- Job: rests on a moving stud and rocks a small shaft as the stud rises.
- Datum: the shaft's axis. The shaft is 1.6 mm thick, with a 0.8 mm hole straight through it for this piece.
- Stud: its axis passes 1.6 mm from the shaft's axis, at right angles to it. Its flat top, 1.26 mm across, lies 0.86 mm below the shaft's axis at rest.
- Stud travel: 0.173 mm down and 0.41 mm up from rest.
- At rest this piece points 16° below square to the stud.
- Contact force below 0.2 N, always pressing down.
- No lubricant; wear shifts the reading.
- 3,000 a year.

A straight pin with a round end does this job. I turn it from hard 301 stainless and polish it, since the tip slides dry on the stud.

The pin is 0.8 mm thick to fill the shaft's hole, and its tip is a half ball of the same diameter. With a 0.4 mm ball radius, the ball's centre lies 0.46 mm below the shaft's axis at rest. At 1.6 mm sideways that makes the reach 1.6 / cos 16° = 1.66 mm. Over the whole travel the contact then wanders only about 0.12 mm, well inside the stud's flat.

The tail runs 0.8 mm past the axis and ends level with the shaft's far side, where a laser spot can hold it.

Bending is no concern: 0.2 N on the 0.86 mm outside the shaft gives about 3 MPa.

The part in FreeCAD (millimetres):

```python
"""Feeler, drawn upright: the origin is on the shaft's axis and z runs along the pin to its ball end."""

from math import cos, radians

import FreeCAD as App
import Part
from FreeCAD import Vector

CRANK_D = 1.6
WIRE_D = 0.8
THROW = 1.6
FEELER_DIP = 16
FEELER_L = THROW / cos(radians(FEELER_DIP))  # to the centre of its ball end


def barrel(d, z0, z1):
    """A cylinder on the axis of the piece being built."""
    return Part.makeCylinder(d / 2, z1 - z0, Vector(0, 0, z0))


feeler = barrel(WIRE_D, -CRANK_D / 2, FEELER_L)
ball_end = Part.makeSphere(WIRE_D / 2, Vector(0, 0, FEELER_L), Vector(0, 0, 1), 0, 90, 360)
feeler = feeler.fuse(ball_end).removeSplitter()

result = feeler
Part.show(result)
```
